This jaw is drawn toward a fixed one to clamp two cables. Datum: x on the bolt's axis, seals meeting at x 16; y along the cables.

- Cables at z -14 (to 16 mm) and z 13.5 (to 11.5 mm, passing out through the side walls).
- Blades, 1.5 mm, moulded in at y ±10, back at x 29.
- Seal bonded to plane x 18.5 and grooves: R7.5 to x 22.5, R6 to x 21.6.
- M8 nut moulded in from x 32.5: 13 mm hexagon, 17 mm long, foot 17 × 2 mm; pull 7.5 kN.
- Spring, 12 mm outside, ends at x 28.5.
- Guide walls 31 mm apart, with windows z 4.8 to 22.2. The jaw must go in by a straight push, stay in, not turn, and stop after 16 mm on ledges at x 29.5, where one track narrows to z 6.2 to 7.8.
- Walls start at z -6, with a roof between them at z 24.2, out to x 25; the jaw tilts 17.5°.
- The fixed jaw's face, at x 13.5, has a channel along each wall for what reaches past it: y 13.7 to 15.5 on both sides, z 2.2 to 23.4, down to x 5.
- Outdoors, 1 kV; 300,000 yearly.

Pulled at the middle and held at two cables, the jaw bends most at the bolt. Its back is therefore arched, rising to x 38 there, and an 18.5 mm boss surrounds the nut. Glass-filled, flame-retardant nylon gives stiffness and insulation, moulded along the bolt round the blades and nut.

Four arms snap into the windows and stop the jaw. They stand two a side, 12 mm apart, so an 11.5 mm branch passes between them. Each is 1 mm thick and bends 0.9 mm over 11 mm on its way in, a strain of 1.1%. Their catches have square shoulders at x 13.5, which meet the ledges after 16 mm. Ways along the arms let the tool form those shoulders.

The body is 30.3 mm wide, leaving 0.35 mm a side. A 12.8 mm pocket seats the spring. Small lugs carry the main groove outward below the walls, with a 2.5 mm gap for tilting.

CAD program (FreeCAD, mm):

```python
"""Lower body.

The x values of the grooves, the coring under them and the blades are written as for the fixed jaw; the code mirrors them about MID_X.
"""

import math
import FreeCAD as App
import Part
from FreeCAD import Vector

DRAFT = 0.5
SLOPE = math.tan(math.radians(DRAFT))
JAW_W, JAW_H, MID_X, FACE_X, CABLE_Z = 30.3, 44, 16, 13.5, 13.5
AXIS_Z = JAW_H / 2
MAIN = (-14, 7.5, 9.5)  # groove: z, radius, x of its bottom
BRANCH = (CABLE_Z, 6, 10.4)
GROOVES = (MAIN, BRANCH)
POCKET_Y, POCKET_W, POCKET_END = 4, 6, 18.2  # coring under the grooves
LOWER_POCKET = (7.5, 2.2)
BOLT_HOLE = 8.6
EDGE_R = 1.2
WALL_Y = 17.25
RAIL_Y = 19.5
LOWER_PARTING, TAPER_X, LOWER_BACK, LOWER_BACK_W = 19.5, 24.5, 31.5, 23.3
ARCH_L, ARCH_FOOT, ARCH_TOP, ARCH_W = 30, 33.5, 38, 19.5
BOSS_D, BOSS_END, END_ANGLE = 18.5, 42.5, 12
CORNER_Y, CORNER_W, CORNER_Z = 9.8, 4, (19.4, 20.8)  # coring
BACK_POCKET_Y, BACK_POCKET_W, BACK_POCKET_Z = 4.8, 6.6, (10, 13.4)  # round the boss
LUG_Z, LUG_END = (-10.8, -8.5), 25.3
ARMS = ((4.4, 6.4, 7.6), (19.6, 19.6, 21.7))  # two a side, astride the branch: z of lower edge, of catch, of upper edge
ARM_T, ARM_GAP, ARM_TIP = 1, 1, 10.5
CATCH_X = 13.5
CATCH_H = 1.4
CATCH_LAND = 1.2
BLADE_T, BLADE_Y, BLADE_BACK = 1.5, 10, 3  # each blade is a bridge of 12 mm2
TOOTH_PROUD, TOOTH_H, TOOTH_TIP, FLANK = 4, 2.8, 0.2, 0.2
GULLET, GULLET_H = 1.2, 2  # wide enough for the die, deep enough for the thickest insulation
POINT_PITCH, NOTCH = 1.2, 0.7  # the middle tooth has two points; a thin core lies in the notch and bears on its floor
RISE = 0.55  # of the side teeth: those of the branch butt with the points 1.1 to 1.4 apart, which spares a 4 mm2 core
SIDE_TEETH = {MAIN: (TOOTH_TIP, 0), BRANCH: (1.6, 8)}  # width of their tops; lean of the outer one, for the rock
TOOTH_BACK = {MAIN: 2, BRANCH: 0.5}  # run of a side tooth's outer flank, which braces it against the round core
NUT_AF, NUT_END = 13, 49.5
NUT_L, NUT_FOOT_D, NUT_FOOT_H = 17, 17, 2  # the round foot is moulded into the back, under the boss
SPRING_D = 12
SPRING_L = 15
SPRING_PLAY = 0.8
LOWER_FACE = 2 * MID_X - FACE_X
NUT_X = NUT_END - NUT_L
X_DIR = Vector(1, 0, 0)


def prism(corners, way):
    return Part.Face(Part.makePolygon(corners + corners[:1])).extrude(way)


def both_sides(shape):
    return [shape, shape.mirror(Vector(0, 0, 0), Vector(0, 1, 0))]


def section(x, y, z, width, height, corner):
    """A rectangle across the x axis, with round corners if asked."""
    a, b = width / 2 - corner, height / 2 - corner
    centres = [(y + a, z + b), (y - a, z + b), (y - a, z - b), (y + a, z - b)]
    if not corner:
        points = [Vector(x, cy, cz) for cy, cz in centres]
        return Part.makePolygon(points + points[:1])
    arcs = []
    for i, (cy, cz) in enumerate(centres):
        angles = [math.radians(90 * i + turn) for turn in (0, 45, 90)]
        arcs.append([Vector(x, cy + corner * math.cos(t), cz + corner * math.sin(t)) for t in angles])
    edges = []
    for i in range(4):
        edges.append(Part.LineSegment(arcs[i - 1][2], arcs[i][0]).toShape())
        edges.append(Part.Arc(*arcs[i]).toShape())
    return Part.Wire(edges)


def block(x0, x1, width, z0, z1, y=0, corner=0):
    """A block that has this section at x0 and narrows by the draft toward x1."""
    inset = abs(x1 - x0) * SLOPE
    z, height = (z0 + z1) / 2, z1 - z0
    start = section(x0, y, z, width, height, corner)
    end = section(x1, y, z, width - 2 * inset, height - 2 * inset, corner - inset if corner else 0)
    return Part.makeLoft([start, end], True, True)


def lower_hollows():
    """The hollows of the lower body's face, with the room round the arms, the spring's pocket and the bolt's hole."""
    hollows = []
    for z, radius, bottom in GROOVES:
        centre = Vector(2 * MID_X - bottom - radius, -RAIL_Y, z)
        hollows.append(Part.makeCylinder(radius, 2 * RAIL_Y, centre, Vector(0, 1, 0)))
    start, floor = LOWER_POCKET
    for side in (-1, 1):
        for span in ((-POCKET_END, -start), (start, POCKET_END)):
            hollows.append(block(LOWER_FACE, 2 * MID_X - floor, POCKET_W, *span, side * POCKET_Y, 0.8))
    hollows += [block(LOWER_FACE, TAPER_X + 1, CORNER_W, *CORNER_Z, y, 0.6) for y in (-CORNER_Y, CORNER_Y)]
    for z0, _, z1 in ARMS:
        for y in (-JAW_W / 2, JAW_W / 2):
            hollows.append(block(LOWER_FACE, TAPER_X, 2 * (ARM_T + ARM_GAP), z0 - ARM_GAP, z1 + ARM_GAP, y))
    for d, end in ((SPRING_D + SPRING_PLAY, FACE_X + SPRING_L), (BOLT_HOLE + 0.2, NUT_X)):
        length = end - MID_X
        hollows.append(Part.makeCone(d / 2, d / 2 - length * SLOPE, length, Vector(MID_X, 0, 0), X_DIR))
    return hollows


def arms():
    """Four arms that snap straight into the windows. Their catches guide the jaw and keep it from the roof."""
    side, root = JAW_W / 2, TAPER_X + 1
    neck = side + (TAPER_X - CATCH_X) * SLOPE
    corners = [(root, side - ARM_T), (TAPER_X, side), (CATCH_X, neck), (CATCH_X, side + CATCH_H), (CATCH_X - CATCH_LAND, side + CATCH_H),
               (ARM_TIP, side - 0.1), (ARM_TIP, side - ARM_T + (root - ARM_TIP) * SLOPE)]
    outline = prism([Vector(x, y, 0) for x, y in corners], Vector(0, 0, JAW_H))
    shapes = []
    for z0, catch, z1 in ARMS:
        arm = block(root, ARM_TIP, 6, z0, z1, side)
        if catch > z0:
            arm = arm.cut(block(ARM_TIP, CATCH_X, 6, z0 - 1, catch, neck + 3 - (CATCH_X - ARM_TIP) * SLOPE))
        shapes += both_sides(arm.common(outline))
    return shapes


def lower_form():
    face, side = LOWER_FACE, JAW_W / 2
    front, back = [block(LOWER_PARTING, x, JAW_W, -AXIS_Z, AXIS_Z, corner=EDGE_R) for x in (face, LOWER_BACK)]
    body = front.fuse(back)

    # tapered ends
    x0, x1 = face - 1, LOWER_BACK + 1
    h0, h1 = [AXIS_Z - (x - TAPER_X) * math.tan(math.radians(END_ANGLE)) for x in (x0, x1)]
    ends = [(x0, -h0), (x1, -h1), (x1, h1), (x0, h0)]
    body = body.common(prism([Vector(x, -JAW_W, z) for x, z in ends], Vector(0, 2 * JAW_W, 0)))

    # arched back
    foot, top, head = [Vector(x, -side, z) for x, z in ((ARCH_FOOT, -ARCH_L / 2), (ARCH_TOP, 0), (ARCH_FOOT, ARCH_L / 2))]
    arc = Part.Arc(foot, top, head).toShape()
    lines = Part.makePolygon([head, Vector(LOWER_BACK, -side, ARCH_L / 2 + 0.2), Vector(LOWER_BACK, -side, -ARCH_L / 2 - 0.2), foot])
    arch = Part.Face(Part.Wire([arc] + lines.Edges)).extrude(Vector(0, 2 * side, 0))
    body = body.fuse(arch)

    # tapered sides
    corners = [(TAPER_X, side), (LOWER_BACK, LOWER_BACK_W / 2), (ARCH_TOP + 0.5, ARCH_W / 2), (ARCH_TOP + 0.5, RAIL_Y)]
    body = body.cut(both_sides(prism([Vector(x, y, -JAW_H) for x, y in corners], Vector(0, 0, 2 * JAW_H))))

    # lugs that carry the main groove on under the guide walls
    corners = [(face, side - 3), (LUG_END + 3, side - 3), (LUG_END, WALL_Y), (face, WALL_Y + 0.1)]
    lugs = both_sides(prism([Vector(x, y, LUG_Z[0]) for x, y in corners], Vector(0, 0, LUG_Z[1] - LUG_Z[0])))
    body = body.multiFuse(lugs)

    for y in (-BACK_POCKET_Y, BACK_POCKET_Y):
        pocket = block(ARCH_TOP, LOWER_BACK + 0.3, BACK_POCKET_W, *BACK_POCKET_Z, y, 0.6)
        body = body.cut([pocket, pocket.mirror(Vector(0, 0, 0), Vector(0, 0, 1))])

    # boss
    length = BOSS_END - LOWER_BACK
    boss = Part.makeCone(BOSS_D / 2, BOSS_D / 2 - length * math.tan(math.radians(1)), length, Vector(LOWER_BACK, 0, 0), X_DIR)
    boss = boss.makeFillet(0.6, [e for e in boss.Edges if e.CenterOfMass.x > BOSS_END - 0.01])
    body = body.fuse(boss).removeSplitter()

    body = body.cut(lower_hollows())
    return body.multiFuse(arms()).removeSplitter()


def lower_inserts():
    return [make_blade(-BLADE_Y), make_blade(BLADE_Y), make_nut()]


def comb(groove):
    """Corners of the teeth in one groove: a middle tooth with two points, between two side teeth."""
    (z, _, bottom), (land, lean) = groove, SIDE_TEETH[groove]
    tip, point = bottom + TOOTH_PROUD, (POINT_PITCH + TOOTH_TIP) / 2
    root, floor, side = tip - TOOTH_H, tip - GULLET_H, point + FLANK + GULLET
    corners, slope = [], math.tan(math.radians(lean))
    for way, fall in ((-1, 0), (1, slope)):
        top = [(tip + RISE + side * slope / 2 - at * fall, at) for at in (side, side + land)]
        half = [(tip - NOTCH, TOOTH_TIP / 2), (tip, point - TOOTH_TIP), (tip, point), (floor, point + FLANK), (floor, side),
                *top, (root, side + land + TOOTH_BACK[groove])]
        corners += [(x, z + way * at) for x, at in half[::way]]
    return corners


def blade_outline():
    """Corners of a blade in the flat: a bridge with a comb at each end."""
    front = comb(MAIN) + comb(BRANCH)
    return [(BLADE_BACK, front[0][1]), *front, (BLADE_BACK, front[-1][1])]


def make_blade(y):
    corners = [Vector(2 * MID_X - x, y - BLADE_T / 2, z) for x, z in blade_outline()]
    blade = prism(corners, Vector(0, BLADE_T, 0))
    back = 2 * MID_X - BLADE_BACK
    edges = [e for e in blade.Edges if abs(e.CenterOfMass.x - back) < 0.01 and abs(e.CenterOfMass.y - y) < 0.01]
    return blade.makeFillet(BLADE_T, edges)


def make_nut():
    radius = NUT_AF / 2 / math.cos(math.radians(30))
    angles = [math.radians(60 * i) for i in range(6)]
    nut = prism([Vector(NUT_X, radius * math.cos(t), radius * math.sin(t)) for t in angles], Vector(NUT_L, 0, 0))
    return nut.fuse(Part.makeCylinder(NUT_FOOT_D / 2, NUT_FOOT_H, Vector(NUT_X, 0, 0), X_DIR))


form = lower_form()
inserts = lower_inserts()

result = form.cut(inserts).removeSplitter()
Part.show(result)
```
